Under a tilting cradle, the tail of a vertical spindle, its switch and a cable stick out through a flat cover plate and must be kept dry. The plate's underside lies 213.8 mm below the tilt axis. From the spindle's axis, the plate's opening runs 241 mm to the left, 80 mm to the right and 82 mm to front and rear. The spindle's tail hangs 12 mm below the plate, the switch bracket 18 mm and the cable 30 mm. M5 threads wait at 235, 130 and 30 mm left and 72 mm right, 103 mm to front and rear. A gasket 0.8 mm thick goes between. The cradle swings 120° one way and 30° the other over a base, so nothing may reach beyond 285 mm from the tilt axis. Flood coolant and chips; 150 a year.

The swing limit shapes this part. It is 56.4 mm high, so its bottom lies 271 mm below the tilt axis. With upright sides 95 mm from the middle, the bottom edge would swing at √(271² + 95²) = 287 mm, too far. I draw the sides in to 65 mm at the floor, which gives 279 mm.

Sloping sides, a floor and a thick rim in one watertight piece suit a sand casting in iron; in sheet they would need long sealed welds. The floor is 6 mm thick and the walls 6 to 8 mm. The rim stands out 15 mm and is 7 mm thick, stiff enough to press the gasket along the sides, where the screws are at most 105 mm apart. Across each end, though, screws along the sides alone would be 2 × 103 = 206 mm apart, and midway the 5 mm cover plate could bow away, leave the gasket hardly squeezed and let coolant in. So each end has one more screw in its middle, 263 mm left and 100 mm right of the spindle's axis, which is √(28² + 103²) = 107 mm from the next on either side. These two need threads that the plate doesn't have yet: I ask its designer for an M5 thread at each place, and the gasket's designer for a 5.5 mm hole. Each screw has a spot face 1 mm deep, so its head sits flat on the cast skin. The inside floor is about 51 mm below the plate, which leaves some 21 mm under the cable.

The part in build123d (millimetres):

```python
"""Pan."""

import math
from typing import NamedTuple
from build123d import *

X, Y, Z = Vector(1, 0, 0), Vector(0, 1, 0), Vector(0, 0, 1)


def grid(firsts, seconds):
    return [(a, b) for a in firsts for b in seconds]


def inset(span, by):
    return span[0] + by, span[1] - by


def about(middle, half):
    return middle - half, middle + half


def oblong(first, second, radius=0):
    return [(first[0], second[0], radius), (first[1], second[0], radius), (first[1], second[1], radius), (first[0], second[1], radius)]


GASKET_FITTED = 0.8
PITCH = {3: 0.5, 4: 0.7, 5: 0.8, 6: 1, 8: 1.25, 10: 1.5, 12: 1.75, 16: 2}
CLEARANCE = {3: 3.4, 4: 4.5, 5: 5.5, 6: 6.6, 8: 9, 10: 11, 12: 13.5, 16: 17.5}
CRADLE_BOTTOM = -208
BOTTOM_T = 5
PAN_X, PAN_HALF, PAN_KNEE_Z, PAN_Z, PAN_FLOOR_X, PAN_FLOOR_HALF = (-255, 92), 95, -243, -271, -232, 65
PAN_WALL, PAN_FLANGE, PAN_FLANGE_T = 6, 15, 7
PAN_SCREWS = grid((-235, -130, -30, 72), (-PAN_HALF - 8, PAN_HALF + 8)) + grid((PAN_X[0] - 8, PAN_X[1] + 8), (0,))  # along the sides, and one in the middle of each end


class Holes(NamedTuple):
    """Like holes. kind: drill, jig (drilled in a jig), flat (flat bottom), tap, ream, bore or sink (90 degrees); out points out of the metal."""

    name: str
    kind: str
    points: list
    out: Vector
    d: float
    depth: float
    pitch: float = 0

    @property
    def lead(self):
        return self.pitch or PITCH[self.d]

    @property
    def point(self):
        return math.tan(math.radians(31 if self.kind == "jig" else 20))

    @property
    def pilot(self):
        """Diameter and depth of what is drilled first."""
        if self.kind == "tap":
            return round(self.d - self.lead, 1), self.depth + 3 * self.lead
        return {"ream": (round(20 * self.d - 3) / 20, self.depth + 1.5), "bore": (self.d - 0.5, self.depth)}.get(self.kind, (self.d, self.depth))

    def section(self):
        r, (core, deep) = self.d / 2, self.pilot
        point = [(core / 2, -deep), (0, -deep - core / 2 * self.point)]
        mouth = [(r + 0.5, 0), (r, -0.5)]
        return [(0, 0)] + {
            "drill": [(r, 0), *point],
            "jig": [(r, 0), *point],
            "flat": [(r, 0), (r, -deep), (0, -deep)],
            "tap": [(r, 0), (r, -self.depth), (core / 2, -self.depth), *point],
            "ream": [*mouth, (r, -deep), *point],
            "bore": [*mouth, (r, -deep), (0, -deep)],
            "sink": [(r, 0), (0, -r)],
        }[self.kind]

    def moved(self, place):
        origin = place.position
        return self._replace(points=[spot(place, p) for p in self.points], out=spot(place, self.out) - origin)

    def seats(self, lift=0):
        return [Plane(Vector(p) + self.out * lift, z_dir=self.out).location for p in self.points]


def spot(place, point):
    return (place * Pos(Vector(point))).position


def on_z(z, spots):
    return [(x, y, z) for x, y in spots]


def outline(points, plane=Plane.XY):
    """A polygon; a third number rounds that corner."""
    with BuildSketch() as flat:
        with BuildLine():
            Polyline(*[p[:2] for p in points], close=True)
        make_face()
        for x, y, *radius in points:
            if radius and radius[0]:
                fillet(flat.vertices().sort_by_distance((x, y, 0))[0], radius[0])
    return plane * flat.sketch


def prism(points, axis, span, mode=Mode.ADD):
    """An outline in (y, z), (x, z) or (x, y), drawn out along X, Y or Z over the span."""
    plane = Plane.YZ.offset(span[0]) if axis is X else Plane.XZ.offset(-span[0]) if axis is Y else Plane.XY.offset(span[0])
    extrude(outline(points, plane), span[1] - span[0], dir=axis, mode=mode)


def cut_holes(sets):
    for holes in sets:
        tool = Solid.revolve(outline(holes.section(), Plane.XZ).face(), 360, Axis.Z)
        add([place * tool for place in holes.seats()], mode=Mode.SUBTRACT)


BOTTOM_Z = CRADLE_BOTTOM - GASKET_FITTED - BOTTOM_T
PAN_TOP = BOTTOM_Z - GASKET_FITTED
PAN_RIM = (inset(PAN_X, -PAN_FLANGE), about(0, PAN_HALF + PAN_FLANGE))
PAN_HOLES = [Holes("screw seats", "flat", on_z(PAN_TOP - PAN_FLANGE_T, PAN_SCREWS), -Z, 11, 1), Holes("screws", "drill", on_z(PAN_TOP - PAN_FLANGE_T + 1, PAN_SCREWS), -Z, CLEARANCE[5], PAN_FLANGE_T)]


def pan_shape(wall=0):
    """Outside of the pan, or with wall its room."""
    knee_x = (PAN_X[0] + PAN_FLOOR_X) / 2
    rows = [(PAN_TOP, PAN_X[0], PAN_X[1], PAN_HALF), (PAN_KNEE_Z + wall / 2, knee_x, PAN_X[1] - 1, PAN_HALF - 1), (PAN_Z + wall, PAN_FLOOR_X, PAN_X[1] - 2, PAN_FLOOR_HALF + wall / 2)]
    with BuildPart() as shape:
        loft([outline(oblong(inset((left, right), wall), about(0, half - wall), 14 - wall), Plane.XY.offset(z)) for z, left, right, half in rows], ruled=True)
    return shape.part


with BuildPart() as pan:
    add(pan_shape())
    prism(oblong(*PAN_RIM, 12), Z, (PAN_TOP - PAN_FLANGE_T, PAN_TOP))
    add(pan_shape(PAN_WALL), mode=Mode.SUBTRACT)
    cut_holes(PAN_HOLES)

result = pan.part
```
